- The moving half of a folding joint in a drone's arm; it carries the arm tube.
- Datum: the face where the halves meet, z outward along the arm.
- Fixed half: face 49.8 mm across with a 28 mm bore, bevelled at 45° on the hinge side from 16.9 mm off the axis outward, so that this part can swing. Its slot is 15.4 mm wide and 15.3 deep. An upright 6 mm pin crosses it, 18 mm to the side and 9 mm behind the face.
- On the pin: two flanged bushes, 8 mm outside with 1 mm flanges, and two disc springs, 0.7 mm each as fitted.
- Locking sleeve: a nut that screws onto the fixed half, M52 x 2; bore 41.5 mm. A shallow cone inside it, starting 49.8 mm wide at z = 5.5, pulls this part onto the face. To unlock, the sleeve is unscrewed and then slid, 29 mm outward in all; it must not shake loose.
- Arm tube: carbon, 30 mm outside, 27 inside. Wires pass through the middle, in a plastic liner glued into this part: 23.8 mm outside, 18 inside, with a round edge at the face for them to bend over when the arm folds.
- Load: 100 N upward, 448 mm out. Swing: 92°.
- Outdoors, with grit; 300 a year.

The 45 N m of bending should pass through a wide face, not the pin. So the part is a flange with a socket, turned from 6061 in one axis, and the hinge knuckle is milled from the flange's stock afterwards.

The flange is 49.8 mm across and 5.5 mm thick at its edge, with a cone behind that matches the sleeve's. A 41.3 mm land guides the sleeve. Its groove, 38 mm at the bottom, takes a 2 mm O-ring squeezed 12 %, which drags on the sleeve and keeps grit out.

The tube is bonded 45 mm deep in a 30.1 mm bore, with an M3 screw from each side. Where the socket is thinnest behind the flange, 36 over 30.1 mm, stress is 100 N x 438 mm / 2,340 mm³ = 19 MPa.

The knuckle is 12 mm wide, which fills the slot with bushes and springs. Its 6 mm radius about the pin leaves 0.3 mm to the slot's floor. A 24 mm way takes the liner, which leaves 18 mm open for the wires.

The part in OpenSCAD (millimetres):

```openscad
// Fold tongue.

$fn = 96;

BOND = 0.1;                                 // play of a bonded round seat
TUBE_D = 30;
TUBE_SEAT = 8;
NOSE_D = 49.8;
PIN_Y = 18;
PIN_Z = -9;
BUSH_D = 8;
KNUCKLE_R = 6;
KNUCKLE_W = 12;
FLANGE_T = 5.5;
FLANGE_CONE = 1.5;
SOCKET_D = 36;
SOCKET_L = 53;
TONGUE_WAY = 24;
RING_Z = 15;
RING_D = 38;
RING_GROOVE = 2.7;
RING_LAND = [41.3, 12, 18];
SOCKET_SCREW = 36;
eps = 0.01;

// A section given as [diameter, z], revolved about z.
module turned(points) {
    rotate_extrude()
        polygon([for (p = points) [p[0] / 2, p[1]]]);
}

module ring(outer, inner, z0, z1) {
    turned([[inner, z0], [outer, z0], [outer, z1], [inner, z1]]);
}

module knuckle() {
    translate([PIN_Y, PIN_Z]) {
        circle(KNUCKLE_R);
        translate([-KNUCKLE_R, 0])
            square([2 * KNUCKLE_R, -PIN_Z + eps]);
    }
}

TONGUE_OUTSIDE = [
    [SOCKET_D - 1, SOCKET_L],
    [SOCKET_D, SOCKET_L - 0.5],
    [SOCKET_D, RING_LAND[2] + 4],
    [RING_LAND[0], RING_LAND[2]],
    [RING_LAND[0], FLANGE_T + FLANGE_CONE],
    [NOSE_D, FLANGE_T]
];

bore = TUBE_D + BOND;

difference() {
    union() {
        turned(concat(
            [
                [TONGUE_WAY, 0],
                [TONGUE_WAY, TUBE_SEAT - 3],
                [TONGUE_WAY + 3, TUBE_SEAT],
                [bore, TUBE_SEAT],
                [bore, SOCKET_L - 0.5],
                [bore + 1, SOCKET_L]
            ],
            TONGUE_OUTSIDE,
            [[NOSE_D, 0]]
        ));
        rotate([90, 0, 90])
            linear_extrude(KNUCKLE_W, center = true)
                knuckle();
    }

    ring(NOSE_D, RING_D, RING_Z - RING_GROOVE / 2, RING_Z + RING_GROOVE / 2);
    ring(NOSE_D, SOCKET_D, FLANGE_T + FLANGE_CONE + 1, RING_LAND[1]);

    translate([0, PIN_Y, PIN_Z])
        rotate([0, 90, 0])
            cylinder(d = BUSH_D, h = 2 * KNUCKLE_W, center = true);
    translate([0, 0, SOCKET_SCREW])
        rotate([90, 0, 0])
            cylinder(d = 3, h = 2 * SOCKET_D, center = true);
}
```
